A 6207 ball bearing, 72 outside and 17 wide, carries the front of a motor shaft. Its outer ring must slide a few tenths endwise as the motor warms, without creeping round. The shield around it is cast aluminium with a 78 H6 bore, 16 deep, open to the rear. The hub round this bore is 104 across at the mouth, and 132 or more from 6.5 inward. A wave spring presses on the front of the outer ring with at least 240 N. Design what goes between the outer ring and the shield.

Radial load is 1,340 N. The shield reaches 100 °C, from 20 °C at assembly, and may be warmed to 180 °C for fitting. Nothing may work loose in 30,000 h. We need 3,000 a year.

The ring needs a hard seat that opens less than aluminium does, so the bush is steel: C45, turned from tube and ground. In bare aluminium the seat would open by 72 x 9.5e-6 x 80 = 0.055 mm more than the ring.

The same growth works on the bush's outside, where the shield gains 0.06 mm on it. The widest H6 bore takes another 0.02. I grind the outside to 78.1, so about 0.02 of grip is left at 100 °C. At 180 °C the shield opens far enough for the bush to drop in.

The finished wall is 3 mm and the length 16, the full depth of the bore. Shrinking squeezes a wall this thin, so the 72 bore is finished to H6 afterwards, in place. With the bore at 72 before fitting, the squeeze leaves only about 0.03 a side to cut, which may not clean up. So I turn the bore to 71.7 before the bush goes in, which leaves about 0.18 a side. Chamfers of 0.5 lead the bush into the shield and the bearing into the bush; the bearing's is turned 0.65 deep, and about 0.5 of it is left after the finishing cut.

The squeeze slackens as the shield warms, and the bore springs open with it: at 100 °C by 0.03 to 0.04 more than the ring, against 0.055 in bare aluminium. With 0.019 for H6 and 0.013 for the ring's own tolerance, the play when hot is up to 0.07. The ring still slides, and the wave spring keeps it from creeping: at friction 0.1 and radius 33 it holds 240 x 0.1 x 33 = 790 N mm, against some 200 of drag in a sealed bearing.

The model, in CadQuery:

```python
"""Bearing bush; z = 0 is its rear end. Its bore is finished to H6 after it is shrunk in, in one clamping with the shield's centring spigot"""

import cadquery as cq

LEAD_IN = 0.5
FRONT_HUB_Z = -26.5
BUSH_D, BUSH_Z, BUSH_PRESS = 78, -10.5, 0.1  # steel seat of the floating bearing, in an H6 bore: still 0.02 tight at 100 C
FRONT_BEARING = (35, 72, 17, 47)
BORE_STOCK = 0.3  # left in the bore for the finishing cut: the squeeze alone gives only 0.06


def half_section(points):
    """A sketch of (diameter, z) points, to be revolved about z."""
    return cq.Workplane("XZ").polyline([(d / 2, z) for d, z in points]).close()


BUSH_L = BUSH_Z - FRONT_HUB_Z

outside, bore, c = BUSH_D + BUSH_PRESS, FRONT_BEARING[1] - BORE_STOCK, LEAD_IN
bore_c = c + BORE_STOCK / 2  # outlasts the finishing cut
bush = half_section(
    [(bore + 2 * bore_c, 0), (outside, 0), (outside, BUSH_L - c), (outside - 2 * c, BUSH_L), (bore, BUSH_L), (bore, bore_c)]
).revolve(360, (0, 0, 0), (0, 1, 0))

result = bush
```
